Two of a small quadcopter's four rotors turn anticlockwise, seen from above. This is their propeller, 200,000 a year.

Requirements, measured from the motor's top face on the shaft axis:
- Shaft: 1.0 mm plain steel, standing out 5 mm. A nose 3 mm across and 0.7 mm high surrounds its base and must not be rubbed.
- Thrust: 22 g in hover at about 17,000 rpm, 32 g at 20,700 rpm.
- Torque: 1.4 mN·m in hover, 2.1 mN·m at most.
- Guard rail: nearest inner edge 40 mm from the axis.
- Fitted and removed by hand, with no screw or glue.
- An assembler must tell it at once from the clockwise propeller, which bears one raised mark.
- It will strike furniture and must not shatter.

At 66 mm across, the blades stay about 7 mm inside the rail. Nylon is tough enough for strikes, and moulding gives the twist directly. The pitch falls from 29° near the hub to 10° at the tip, and the blade is widest, 7.3 mm, at 18.5 mm radius.

At 20,700 rpm a blade of about 0.15 g, centred near 16 mm, pulls with 0.00015 x 0.016 x 2,168² = 11 N. Thickness, measured along the shaft, therefore tapers from 1.1 mm near the hub (just under 1 mm square to the blade) to 0.65 mm at the tip.

The grip must carry 2.1 mN·m / 0.5 mm = 4.2 N at the shaft's surface. The bore is 1.02 mm with three flats at 0.95 mm, so only the flats squeeze and it still goes on by hand. It is 4 mm deep; the shaft's end stops the hub 1 mm above the motor, 0.3 mm clear of the nose. Two pips on a blade mark the direction.

The model, in CadQuery:

```python
"""Anticlockwise propeller.

z = 0 is the hub's underside, 1 mm above the motor's top face; MOTOR_TOP and HUB_Z are heights in the aircraft.
"""

from math import radians, tan
import cadquery as cq

MOTOR_TOP = 36.2
SHAFT_OUT = 5
HUB_D, HUB_H, HUB_Z = 4.4, 6.3, 37.2
HUB_BORE_D, HUB_GRIP_D = 1.02, 0.95  # the bore clears the 1 mm shaft, and its three flats grip it
BLADE_Z, BLADE_EDGE, BLADE_CAMBER = 3.1, 0.35, 0.05
BLADE = [  # radius, width seen along the shaft, pitch angle, thickness measured along the shaft
    (1.2, 3.2, 30, 1.2), (4.5, 4.8, 29, 1.1), (9, 6.1, 25, 1.0), (14, 7.1, 21, 0.9), (18.5, 7.3, 17, 0.85),
    (23, 7.0, 15, 0.8), (27.5, 6.0, 13, 0.75), (31, 4.9, 11, 0.7), (33, 3.9, 10, 0.65)]
ANTICLOCKWISE_PIPS = 2
PIP_R, PIP_H, PIP_PITCH, BLADE_PIPS_AT = 0.5, 0.2, 1.2, 4.9
SIDES = (1, -1)


def blade_mean(row, share):
    """A point of a blade section's mean line; share runs from -1 at the trailing edge to 1 at the leading edge."""
    _, width, pitch, _ = row
    return share * width / 2, BLADE_Z + share * width / 2 * tan(radians(pitch)) + BLADE_CAMBER * width * (1 - share ** 2)


def blade_section(row):
    fullness = {-1: 0, -0.5: 0.65, 0.2: 1, 0.7: 0.75, 1: 0}
    faces = []
    for k in SIDES:
        points = []
        for share, full in fullness.items():
            y, z = blade_mean(row, share)
            points.append((y, z + k * (BLADE_EDGE + (row[3] - BLADE_EDGE) * full) / 2))
        faces.append(points)
    upper, lower = faces
    return (
        cq.Workplane("YZ", origin=(row[0], 0, 0))
        .spline(upper)
        .lineTo(*lower[-1])
        .spline(lower[::-1])
        .close()
        .val()
    )


pips = ANTICLOCKWISE_PIPS

pip_z = blade_mean(BLADE[1], 0)[1] + BLADE[1][3] / 2 + PIP_H - PIP_R

hub = (
    cq.Workplane(obj=cq.Solid.makeCone(HUB_D / 2 + 0.05, HUB_D / 2 - 0.05, HUB_H))
    .faces(">Z")
    .edges()
    .fillet(0.6)
)
blade = cq.Workplane(obj=cq.Solid.makeLoft([blade_section(row) for row in BLADE]))
blade_pips = (
    cq.Workplane("XY", origin=(0, 0, pip_z))
    .pushPoints([(BLADE_PIPS_AT + n * PIP_PITCH, 0) for n in range(pips)])
    .sphere(PIP_R)
)

bore_depth = MOTOR_TOP + SHAFT_OUT - HUB_Z
bore = (
    cq.Workplane("XY")
    .circle(HUB_BORE_D / 2)
    .extrude(bore_depth)
    .intersect(cq.Workplane("XY").polygon(3, 2 * HUB_GRIP_D).extrude(bore_depth))
)
lead_in = cq.Workplane(obj=cq.Solid.makeCone(HUB_BORE_D / 2 + 0.3, HUB_GRIP_D / 2 - 0.05, 0.4))

result = (
    hub.union(blade)
    .union(blade.rotate((0, 0, 0), (0, 0, 1), 180))
    .union(blade_pips)
    .cut(bore)
    .cut(lead_in)
)
```
